Close a three-pole, 24 V terminal block so that no finger touches live brass, while an electrician can still wire it. The fan unit it belongs to sells 30,000 a year.

Coordinates: z away from the mounting deck, x along the row, y toward the screwdriver.
- Terminal body: its plate, 32 x 21.5 mm, ends at z = 6.5. Above it the parts need 30.2 mm in x. Two pillars at x = ±5.75, y = 3 end at z = 26.8; 2.9 mm screws pass through them, heads on your outside. Partitions between the poles, 1.3 mm thick at x = ±5.75, run from y = -5.3 to 9.7 and end at z = 26.8 too.
- Clamps: at x = 0 and ±11.5, ending at z = 16.5 and, toward the screwdriver, at y = 2.5. They are loose in z, and you must hold them. Wire bores are 3.2 mm, at y = -2.8.
- Clamp screws: heads 4.5 mm, at z = 9.1 and 13.9, backing out to y = 8.6. The ones at 13.9 are the electrician's and must not fall out.
- Wires of 0.5 to 2.5 mm² enter from the rear; ferrule collars are up to 4.2 mm.

The cover is a thin box, moulded in PA6 V0: 33 x 22.5 mm outside, with 1.2 mm walls. Its rear wall lies on the body's pillars at z = 26.8, so the two screws do not bend it.

On the +y side each pole has a slot, 5.2 to 5.4 mm wide, through which the screwdriver reaches both clamp screws. The slots are open toward the body, so the mould needs no slides. They end at z = 15.6. The head of the electrician's screw reaches to 16.15, so it cannot drop out.

Three funnels lead the wires in from the rear. They are 5.5 mm wide at the mouth and 5.2 mm further in, enough for the ferrule collars, and narrow to the clamps' 3.2 mm only at the end. Each funnel's nose stops 0.1 mm behind its clamp and so holds it in place. Webs tie the outer funnels to the side walls.

The slots are at most 5.4 mm wide and the funnels' mouths 5.5 mm. A fingertip enters them by up to about 4 mm, but the brass lies 8.7 mm deep behind the slots and 11.5 mm behind the mouths, so no finger touches it. The head of a fully backed-out screw is only 2.6 mm deep and can be touched; at 24 V that gives no shock.

CAD program (CadQuery, mm):

```python
"""Terminal cover."""

import cadquery as cq

POLE_PITCH = 11.5
COVER_W, COVER_H, COVER_BACK, COVER_WALL, PLATE_Z = 33, 22.5, 28, 1.2, 6.5
CLAMP_LENGTH = 10
WIRE_HOLE = 3.2
WIRE_Y = -2.8
FUNNEL_D = 5.2
SLOT_Z = 13
TERMINAL_POLES = (-POLE_PITCH, 0, POLE_PITCH)
TERMINAL_SCREWS = [(x, 3) for x in (-POLE_PITCH / 2, POLE_PITCH / 2)]


def rearward(z):
    return cq.Workplane("XY", origin=(0, 0, z))


def forward(z):
    """A workplane that extrudes toward the mounting deck."""
    return cq.Workplane(cq.Plane((0, 0, z), (-1, 0, 0), (0, 0, -1)))


def turned(*profile):
    """The solid of revolution of an outline of corners (r, z)."""
    return cq.Workplane("XZ").polyline(profile).close().revolve(360, (0, 0, 0), (0, 1, 0))


back, nose, funnel_r = COVER_BACK - COVER_WALL, PLATE_Z + CLAMP_LENGTH + 0.1, FUNNEL_D / 2
cover = (
    rearward(PLATE_Z)
    .placeSketch(cq.Sketch().rect(COVER_W, COVER_H).vertices().fillet(0.8))
    .extrude(COVER_BACK - PLATE_Z, taper=0.5)
)
cover = cover.cut(
    rearward(PLATE_Z)
    .rect(COVER_W - 2 * COVER_WALL, COVER_H - 2 * COVER_WALL)
    .extrude(back - PLATE_Z, taper=0.5)
)

# screwdriver slots; their ends keep the supply's screws in
slot = (
    cq.Workplane("XZ")
    .moveTo(-2.7, PLATE_Z)
    .lineTo(2.7, PLATE_Z)
    .lineTo(2.6, SLOT_Z)
    .threePointArc((0, SLOT_Z + 2.6), (-2.6, SLOT_Z))
    .close()
    .extrude(-COVER_H)
)
for x in TERMINAL_POLES:
    cover = cover.cut(slot.translate((x, 0, 0)))

# webs tie the outer funnels to the walls
cover = cover.union(
    forward(back)
    .pushPoints([(-(COVER_W - 4) / 2, WIRE_Y), ((COVER_W - 4) / 2, WIRE_Y)])
    .rect(2.4, 4.6)
    .extrude(back - nose, taper=0.5)
)

# funnels take a ferrule's collar down to the clamp, and hold the clamp
funnel = turned((0, nose), (funnel_r + 0.9, nose), (funnel_r + 1.1, back), (0, back))
bore = turned(
    (0, nose),
    (WIRE_HOLE / 2, nose),
    (WIRE_HOLE / 2, nose + 0.6),
    (funnel_r, nose + 1.5),
    (funnel_r + 0.15, COVER_BACK),
    (0, COVER_BACK),
)
for x in TERMINAL_POLES:
    cover = cover.union(funnel.translate((x, WIRE_Y, 0))).cut(bore.translate((x, WIRE_Y, 0)))

cover = cover.cut(rearward(PLATE_Z).pushPoints(TERMINAL_SCREWS).circle(1.55).extrude(COVER_BACK))

result = cover
```
